This is the left half of a jaw pair that picks up a 26 mm cap by its last 10 mm. Measured outward from the gripper's centre plane and forward from its cover, the sliding jaw ends in an 8 mm wide stub, 12 mm long, whose outer face lies 8.5 mm out; an M3 thread enters that face 5 mm forward. The cap's axis lies on the centre plane, 18.5 mm above the stub's middle, and its inner end stands 22 mm forward. A 6 mm feeler runs along that axis even when the jaws are shut. The cap is met 2.5 mm from shut, and the jaw opens 5 mm. Up to 112 N pushes it outward; two left halves are needed a year.

The cap sits well above and ahead of the only screw, so the fixing matters more than the wall. The jaw straddles the stub with an 8.05 mm slot, 1 mm deep, which stops it from turning. An M3 screw pulls it onto the stub's outer face. The 112 N at the cap tries to tip it off and needs about 650 N in the screw, against roughly 2 kN of preload.

It is milled from aluminium 7075-T6, light on the slide and hard enough for repeated contact.

The seat has the cap's own 13 mm radius and is cut about an axis 2.5 mm past the centre plane. It therefore fits the cap exactly where the jaw meets it. It is 10 mm deep, with a wall of 7.5 mm that tapers to 3 mm at the nose.

Behind the seat, the inner face stays 5 mm from the centre plane. With the jaws shut, that leaves 2 mm beside the feeler.

The model, in build123d:

```python
"""Left cup jaw, drawn shut: x = 0 is the gripper's centre plane and this jaw lies at -x; y runs up from the stub's middle; z runs forward, with the cover's face at z = 67."""

from math import pi, radians, tan
from types import SimpleNamespace
from build123d import *

X = Vector(1, 0, 0)
Z = Vector(0, 0, 1)
G18 = 9.73  # G1/8, ISO 228
THREAD = {2: (0.4, 1.6), 2.5: (0.45, 2.05), 3: (0.5, 2.5), 4: (0.7, 3.3), 5: (0.8, 4.2), 6: (1, 5), 8: (1.25, 6.8), G18: (0.907, 8.8)}
CLEAR = {2: 2.4, 2.5: 2.9, 3: 3.4, 4: 4.5, 5: 5.5, 6: 6.6, 8: 9}
AIR = 6  # bar
WEDGE_ANGLE = 35
GUIDE_GAP = 0.15
SEAT_T = 1
GRIP = 2.5  # every jaw meets its work so far from shut, and its seat is cut there
L = SimpleNamespace(  # large gripper
    w=102, t=60, h=116, stroke=12, force=1050, peak=1190, opening=660, speed=130,
    seam=76.5, head_w=104, head_t=59, bevel=8, edge=0.8,
    cover_w=67, seat=9, cover_screw=4, cover_holes=(20.5, 25.5), cover_sink=4.6,
    port_x=28.5, port_z=24, duct_y=15, duct_d=4, cross_z=46,
    band=2.6, band_play=0.8, ear=9,  # of the gasket
    mount=8, mount_x=43, mount_z=35.5, mount_sink=12, sleeve=(12, 6),
    spare=(41, 22.5), label_holes=(-22, -32), label_z=72,
    bore=(56, 44), pilot=10.5, stop_d=26, piston=(12, 21), cord=3, groove=(2.55, 3.9),
    hub_d=20, hub_top=54, hub_step=(33.4, 3), rod=12, rod_end=52, rod_screw=6, screw_sink=6.5, screw_l=45, screw_seal=(10, 6.2),
    pocket_d=43.2, pocket_top=74.5, rod_cord=2, rod_groove=(15.3, 2.6),
    spring=dict(wire=4, outer=42, active_coils=5, free_length=83),  # 290 to 450 N, 500 to 780 MPa, 7 mm off solid
    well=(60, 15, 5.2), wedge=(52, 14, 7), wedge_z=(82, 96), wing=(3.3, 8.3, 14.3), mouth=0.5,
    jaw_x=(2, 81), jaw_z=(85, 124), jaw_w=18, rib_h=3.75, rib_w=4.6, ribs=(88, 95, 102), jaw_hole=(59, 117.5, 2),
    jaw_step=(17, 114.2), lid=(32, 38, 1.5), lid_y=14.5,
)
S = SimpleNamespace(  # small gripper
    w=40, t=26, h=66, stroke=5, force=200, peak=225, opening=140, speed=200,
    seam=47, head_w=35,
    seat=5.5, cover_screw=2.5, cover_holes=(14, 9.7), cover_sink=2.7, band=1.5, band_play=0.4,
    ports=((5, 10), (0, 38)), duct_d=2,
    mount=3, mount_x=16, mount_z=44, sleeve=(5, 4),
    bore=(26, 18), pilot=7, stop_d=12, piston=(10.5, 17.5), cord=1.5, groove=(1.25, 2),
    hub_d=10, hub_top=32, hub_step=(12.4, 1.5), rod=7, rod_end=30.5, rod_screw=3, screw_sink=3.3, screw_l=25, screw_seal=(6, 3.7),
    pocket_d=16.8, pocket_top=42, rod_cord=1.5, rod_groove=(9.5, 2),
    spring=dict(wire=1.6, outer=16, active_coils=5.5, free_length=36),  # 51 to 80 N, 520 to 820 MPa, 4 mm off solid
    well=(28, 9, 3.1), wedge=(24, 8, 3.6), wedge_z=(47.5, 55.5), wing=(1, 3.6, 6.2), mouth=0.3,
    jaw_x=(0.5, 18), jaw_z=(49, 79), jaw_w=11, rib_h=2, rib_w=2.2, ribs=(50.6, 55.2, 59.8),
    jaw_step=(8.5, 65.7), stub_w=8, stub_hole=72, lid=(35, 26, 1), lid_y=10.3,
)
for g in (L, S):
    g.lift = g.stroke / tan(radians(WEDGE_ANGLE))  # the piston's stroke
    g.ceiling = g.piston[1] + round(g.lift + 0.05, 1)  # stops the piston when the jaws are open
    g.floor = g.jaw_z[0] - GUIDE_GAP
    g.well_floor = g.wedge_z[0] - 0.5
    g.rod_seal = g.pocket_top + g.rod_groove[1] / 2
    g.spring_top = g.pocket_top - SEAT_T
    g.spring_l = g.spring_top - g.piston[1]
    g.thrust = AIR / 10 * g.bore[1] * (g.bore[0] - g.bore[1] + pi / 4 * g.bore[1])  # of the air under the piston
    g.rod_thread = g.piston[0] + g.screw_sink + g.screw_l - g.rod_end + 2 * THREAD[g.rod_screw][0]
SHAPED_X, SHAPED_Z, SHAPED_LOW, WORK_AXIS, SHAPED_SINK = (7.5, 18), (67.5, 84), -8.5, 18.5, 3.2
PIN_JAW = SimpleNamespace(top=25.5, crown=11, gap=2, nose_low=11.5, nose_x=7, nose_z=94, seat=14, seat_depth=17, slot=(5, 7.7, 13.3))
CUP_JAW = SimpleNamespace(top=31, gap=5, nose_low=5, brow=93, nose_x=13.5, nose_z=99, seat=26, seat_depth=10)
FEELER_PUSH = 7
for j in (PIN_JAW, CUP_JAW):
    j.feeler = j.nose_z - j.seat_depth + FEELER_PUSH  # its tip, at rest


def on(point, out):
    """A place on a face, with z pointing out of it."""
    return Plane(point, z_dir=out).location


def hole_shape(steps, lead, point):
    outline, top = [(0, 0)], 0
    for k, (d, depth) in enumerate(steps):
        outline += [(d / 2 + lead, 0), (d / 2, -lead)] if lead and not k else [(d / 2, -top)]
        outline.append((d / 2, -depth))
        top = depth
    with BuildPart() as shape:
        with BuildSketch(Plane.XZ):
            Polygon(*outline, (0, -top - point * steps[-1][0] / 2 / tan(radians(59))), align=None)
        revolve(axis=Axis.Z)
    return shape.part


def holes(places, *steps, lead=0, point=False):
    """Stepped holes (diameter, depth) in the piece being built; point leaves the drill's cone."""
    shape = hole_shape(steps, lead, point)
    with Locations(*places):
        add(shape, mode=Mode.SUBTRACT)


def jaw_fixing():
    """The key slot for the base jaw's stub, and the screw's hole."""
    with Locations((S.jaw_step[0], 0, 0)):
        Box(S.w, S.stub_w + 0.05, 2 * SHAPED_Z[1], align=(Align.MAX, Align.CENTER, Align.CENTER), mode=Mode.SUBTRACT)
    holes([on((SHAPED_X[1], 0, S.stub_hole), X)], (6, SHAPED_SINK), (CLEAR[3], SHAPED_X[1]))


def make_right_cup_jaw():
    """The right half, mirrored below: a wide round recess for a cap."""
    j, (inner, outer), (rear, front) = CUP_JAW, SHAPED_X, SHAPED_Z
    with BuildPart() as jaw:
        with Locations((inner, SHAPED_LOW, rear)):
            Box(outer - inner, j.nose_low - SHAPED_LOW, front - rear, align=Align.MIN)
        with BuildSketch(Plane.XZ.offset(-j.top)):
            Polygon((j.gap, rear), (outer, rear), (outer, j.brow), (j.nose_x, j.nose_z), (j.gap, j.nose_z), align=None)
        extrude(amount=j.top - j.nose_low)
        holes([on((-GRIP, WORK_AXIS, j.nose_z), Z)], (j.seat, j.seat_depth))
        jaw_fixing()
    return jaw.part


with BuildPart() as jaw:
    add(mirror(make_right_cup_jaw(), Plane.YZ, mode=Mode.PRIVATE))

result = jaw.part
```
